First gear in the train of a 25 mN·m micro servo, fixed on the motor shaft. Heights are from the motor's face, in millimetres.

- Shaft: Ø0.7 with a straight knurl to 0.76, ending at height 1.1.
- Mating wheel: acetal, 45 teeth, module 0.14, 20° pressure angle, profile shift −0.7, tip Ø6.54. It spans heights 1.6 to 2.4, can rise 0.15, and its axis is 3.73 away.
- Reduction 45:8.
- The shaft passes a hole in the case that narrows to Ø2.6 at height 1.3.
- The wheel is already in place when the motor comes up from below, so the teeth must slide into mesh.
- Torque 0.12 mN·m at stall; up to 32,000 rpm, greased.
- 300,000 pieces a year.

Eight teeth at these centres leave a root circle of only 0.84 mm. A 0.7 shaft through it would leave 0.07 of wall, so shaft and teeth can't share the same length.

I put a hub below the teeth, 2.2 across and 1.2 long. The shaft grips 0.9 deep in its 0.68 bore, and the teeth stand above on a solid core. With the hub starting 0.2 above the motor, its top is at 1.4, just under the wheel, and it passes the 2.6 hole.

The teeth are 1.2 long and reach height 2.6, so the wheel stays in mesh when it rises. A profile shift of +0.7 balances the wheel's −0.7, and the tip is 1.53 across. The upper tooth ends are chamfered 0.15 to slide into mesh.

It is moulded in nylon, which runs well against acetal, and gated in the middle of the free end.

The part in CadQuery (millimetres):

```python
"""Pinion. Z = 0 is the underside of the hub, 0.2 above the motor's face; the teeth point up."""

import math
import cadquery as cq

PRESS = 0.02
GAP = 0.05
LEAD_IN = 0.1
MOTOR_CENTRES = 3.73
STAGE_1 = dict(module=0.14, pinion=8, shift=0.7, pinion_tip=1.53, wheel_tip=6.54, centres=MOTOR_CENTRES, phase=0)
PRESSURE_ANGLE = 20
TIP_CLEARANCE, ROOT_ROUND, TOOTH_LEAD_IN = 0.04, 0.5, 0.15  # the root's rounding is in modules
PINION_HUB = 2.2
PINION_HUB_LENGTH = 1.2
PINION_FACE = 1.2
PINION_GRIP = 0.9  # the motor's shaft ends in the hub, so the teeth stand on a solid core
MOTOR_SHAFT = 0.7


def polar(radius, degrees):
    return radius * math.cos(math.radians(degrees)), radius * math.sin(math.radians(degrees))


def involute(angle):
    return math.tan(angle) - angle


def gear_outline(module, teeth, shift, tip, root, first_tooth):
    """Involute spur teeth with fully rounded roots, between two radii; first_tooth is the angle of a tooth's middle, in pitches from X."""
    pressure = math.radians(PRESSURE_ANGLE)
    base = module * teeth / 2 * math.cos(pressure)
    foot = max(base, root + ROOT_ROUND * module)

    def half_tooth(radius):
        at_pitch = (math.pi / 2 + 2 * shift * math.tan(pressure)) / teeth
        return math.degrees(at_pitch + involute(pressure) - involute(math.acos(base / radius)))

    step, flank = 360 / teeth, [foot + share * (tip - foot) for share in (0, 0.1, 0.3, 0.6, 1)]
    gear = cq.Workplane("XY").moveTo(*polar(foot, first_tooth * step - half_tooth(foot)))
    for tooth in range(teeth):
        middle = (tooth + first_tooth) * step
        rising = [polar(radius, middle - half_tooth(radius)) for radius in flank]
        falling = [polar(radius, middle + half_tooth(radius)) for radius in reversed(flank)]
        gear = (
            gear.spline(rising[1:], includeCurrent=True)
            .lineTo(*falling[0])
            .spline(falling[1:], includeCurrent=True)
            .threePointArc(polar(root, middle + step / 2), polar(foot, middle + step - half_tooth(foot)))
        )
    return gear.close()


def pinion_outline(stage):
    root = stage["centres"] - stage["wheel_tip"] / 2 - TIP_CLEARANCE
    return gear_outline(stage["module"], stage["pinion"], stage["shift"], stage["pinion_tip"] / 2, root, stage["phase"])


def pinion_teeth(stage, start, end):
    """A pinion whose teeth are chamfered at the end that slides into mesh."""
    rim = stage["pinion_tip"] / 2 + GAP
    chamfer = (
        cq.Workplane("XZ")
        .polyline([(rim - GAP - TOOTH_LEAD_IN, end), (rim, end - GAP - TOOTH_LEAD_IN), (rim, end)])
        .close()
        .revolve(360, (0, 0, 0), (0, 1, 0))
    )
    return pinion_outline(stage).extrude(end - start).translate((0, 0, start)).cut(chamfer)


def bore(x, y, diameter, start, end):
    """A bore along Z whose mouth at start has a lead-in; it is subtracted from a piece."""
    way = math.copysign(1, end - start)
    lead = min(LEAD_IN, diameter / 12)
    return (
        cq.Workplane("XZ", origin=(x, y, 0))
        .polyline([(0, start), (diameter / 2 + lead, start), (diameter / 2, start + way * lead), (diameter / 2, end), (0, end)])
        .close()
        .revolve(360, (0, 0, 0), (0, 1, 0))
    )


pinion = (
    cq.Workplane("XY")
    .circle(PINION_HUB / 2)
    .extrude(PINION_HUB_LENGTH)
    .union(pinion_teeth(STAGE_1, PINION_HUB_LENGTH, PINION_HUB_LENGTH + PINION_FACE))
    .cut(bore(0, 0, MOTOR_SHAFT - PRESS, 0, PINION_GRIP))
)

result = pinion
```
